Our cart's rubber bumpers need a firm backing under the edge of the base plate. Two pieces go round it, one for each side; 120 a year, and I'd rather stock one pattern.

Measure sideways from the cart's middle plane, forward from the plate's rear edge, and up from the floor. The plate's underside is at 55 mm. The side rubber's back is 192 mm out, the rear rubber's back at 0, and the back of a foam cushion across the front at 630. The rubber is centred at 42 mm height, and nothing may hang below 24. At the front a 4 mm cable comes through the middle; keep 10 mm clear on each side of it. Castors behind the side rubber sweep out to 187 mm. A steel wheel guard lies against the inner side from 61 to 207.

The worst knock is another loaded cart: about 450 N at the rubber's centre, spread over 100 mm.

One strip with two bends backs the side, half of the rear and half of the front cushion. It is 31 mm high, from the plate's underside down to the 24 mm limit, and alike above and below its middle. Turned over, it therefore serves the other side, and one pattern is enough.

The castors leave 5 mm behind the rubber, so the strip has to be thin. I use 1.9 mm mild steel, laser-cut, bent and welded to the plate from inside, then coated with it. The knock acts 13 mm below the weld: 450 N x 13 mm = 5.9 N m over a 100 mm width, or 97 MPa, which mild steel takes.

The front leg stops 12 mm short of the middle, so the pair leaves a 24 mm gap for the cable. The rear leg stops 0.5 mm short, so the two nearly meet and the rear rubber is backed over almost its whole length. The bends have a 2 mm inside radius.

The part in build123d (millimetres):

```python
"""Bumper carrier. One side, half of the rear and half of the wall behind the apron; turned over, it is the other.

x counts from the cart's middle plane. y points to the rear, with the plate's rear edge at y = 324. z = 0 is the strip's mid-height, 39.5 above the floor.
"""

from build123d import *

THIN_T = 1.9
THIN_R = 2
BODY_W = 400
TAIL_Y = 332
APRON_BACK = -306  # the back of the apron, the soft foam cushion across the front, which is squeezed against this wall
BUMPER_T = 12
BUMPER_H = 36
BUMPER_TOP = 60
BUMPER_PROUD = 4
BUMPER_X = BODY_W / 2 + BUMPER_PROUD
BUMPER_Y = TAIL_Y + BUMPER_PROUD
BUMPER_FOOT = BUMPER_TOP - BUMPER_H
CARRIER_X = BUMPER_X - BUMPER_T
CARRIER_Y = BUMPER_Y - BUMPER_T
CARRIER_GAP, LEAD_GAP = 1, 24  # between the two carriers, at the rear and at the front
BASE_Z = 55
CARRIER_H = BASE_Z - BUMPER_FOOT


def folded(points, thickness, radius):
    """The section of a bent sheet, from the corners of its middle line."""
    with BuildSketch() as section:
        with BuildLine():
            FilletPolyline(*points, radius=radius + thickness / 2)
        trace(line_width=thickness)
    return section.sketch


side, front, rear = CARRIER_X - THIN_T / 2, APRON_BACK + THIN_T / 2, CARRIER_Y - THIN_T / 2
with BuildPart() as carrier:
    extrude(folded([(LEAD_GAP / 2, front), (side, front), (side, rear), (CARRIER_GAP / 2, rear)], THIN_T, THIN_R), amount=CARRIER_H / 2, both=True)

result = carrier.part
```
